- The inner end of a drone's folding arm. Datum: arm axis x, from the root's face; z up.
- Root: a spigot, 36 mm across at its end, stops at x = 16. It has a 15 mm wide slot underneath. A 5 mm hinge pin crosses at x = -5, z = -17, with a 0.5 mm friction washer on each side of the slot.
- Arm tube: 30 mm outside, starting at x = 24.
- Locking nut, already on the arm: bore 36.4 mm up to x = 40, then a 33.3 mm lip that ends at x = 52 and pulls the arm inward. It backs off by 16.5 mm and must stop there.
- Three leads run along the axis in an 18 mm bush.
- Load: 80 N upward at x = 513. The arm folds down by 91.5°, until the heel's underside meets the edge of the hub's lower plate.
- 1,800 a year, outdoors.

Lift bends the arm up about the pin: 80 x 0.518 = 41 N m. The heel's face presses the spigot's top, 35 mm above the pin, with 1.2 kN, and a tongue pulls on the pin with the same force. The eye leaves 2 x 2.5 x 13.8 = 69 mm², so it sees 17 MPa.

The body is round, so it is turned from 7075 bar. Milling then leaves a 13.8 mm wide tongue, which runs back through the slot between the washers.

The head is 36.2 mm across and ends at x = 40 in a shoulder for the nut's lip. Behind it the neck is 33 mm, with a 30.3 mm socket that takes 58 mm of tube in adhesive. This thin neck bears 80 x 0.473 = 38 N m, or 37 MPa.

A 3.3 mm hole at x = 71.9 takes a rivet through heel and tube, and its head ends the nut's travel. The 18 mm bore holds the lead bush.

The part in build123d (millimetres):

```python
"""Heel."""

from math import cos, radians, sin, tan
from build123d import *

GLUE = 0.15  # bond line round a raw tube
THREAD_PITCH = 1.5
SPIGOT_L = 16
PIN_X, PIN_Z, PIN_D = -5, -17, 5
ARM_D = 30
TONGUE_W, TONGUE_TOP, TONGUE_RAMP, LUG_R, LUG_BAR_D, LUG_FRONT = 13.8, -6, 35, 5, 48, -0.3
HEEL_HEAD_D, SHOULDER_X = 36.2, 40
TUBE_FROM = 24
HEEL_BORE = 18
HEEL_D, HEEL_TO = 33, 82
COLLAR_L = 52
COLLAR_TURNS = 11
RIVET_D, RIVET_HEAD = 3.2, 6.7
RIVET_X = COLLAR_L + COLLAR_TURNS * THREAD_PITCH + RIVET_HEAD / 2  # its head ends the collar's travel


def outline(points, plane=Plane.XY):
    """A polygon through the points, on that plane."""
    with BuildSketch(plane) as sketch:
        Polygon(*points, align=None)
    return sketch.sketch


def discs(places, d, plane=Plane.XY):
    with BuildSketch(plane) as sketch:
        with Locations(*places):
            Circle(d / 2)
    return sketch.sketch


HEEL_SOCKET_D, HEEL_BACK = ARM_D + 2 * GLUE, PIN_X - LUG_R
HEEL_OUTSIDE = [(HEEL_TO, HEEL_D / 2 - 0.4), (HEEL_TO - 0.4, HEEL_D / 2), (SHOULDER_X, HEEL_D / 2), (SHOULDER_X, HEEL_HEAD_D / 2 - 0.3), (SHOULDER_X - 0.3, HEEL_HEAD_D / 2),
                (LUG_FRONT, HEEL_HEAD_D / 2), (LUG_FRONT, LUG_BAR_D / 2), (HEEL_BACK, LUG_BAR_D / 2)]
HEEL_INSIDE = [(HEEL_BACK, HEEL_BORE / 2), (TUBE_FROM, HEEL_BORE / 2), (TUBE_FROM, HEEL_SOCKET_D / 2), (HEEL_TO - 0.4, HEEL_SOCKET_D / 2), (HEEL_TO, HEEL_SOCKET_D / 2 + 0.4)]
TONGUE_RAMP_FROM = (PIN_X - LUG_R * sin(radians(TONGUE_RAMP)), PIN_Z + LUG_R * cos(radians(TONGUE_RAMP)))
TONGUE_RAMP_TO = TONGUE_RAMP_FROM[0] + (TONGUE_TOP - TONGUE_RAMP_FROM[1]) / tan(radians(TONGUE_RAMP))

with BuildPart() as keep:
    with BuildSketch(Plane.XZ):  # the tongue, which the edge of the lower plate stops when folded
        with Locations((PIN_X, PIN_Z)):
            Circle(LUG_R)
        Polygon((PIN_X, PIN_Z - LUG_R), (SPIGOT_L, PIN_Z - LUG_R), (SPIGOT_L, TONGUE_TOP), (TONGUE_RAMP_TO, TONGUE_TOP), TONGUE_RAMP_FROM, (PIN_X, PIN_Z), align=None)
    extrude(amount=TONGUE_W / 2, both=True)
    with Locations((SPIGOT_L, 0, 0)):
        Box(HEEL_TO, LUG_BAR_D, LUG_BAR_D, align=(Align.MIN, Align.CENTER, Align.CENTER))
with BuildPart() as heel:
    revolve(outline(HEEL_OUTSIDE + HEEL_INSIDE), Axis.X)
    add(keep.part, mode=Mode.INTERSECT)
    extrude(discs([(PIN_X, PIN_Z)], PIN_D, Plane.XZ), amount=TONGUE_W, both=True, mode=Mode.SUBTRACT)
    extrude(discs([(RIVET_X, 0)], RIVET_D + 0.1), amount=ARM_D, mode=Mode.SUBTRACT)

result = heel.part
```
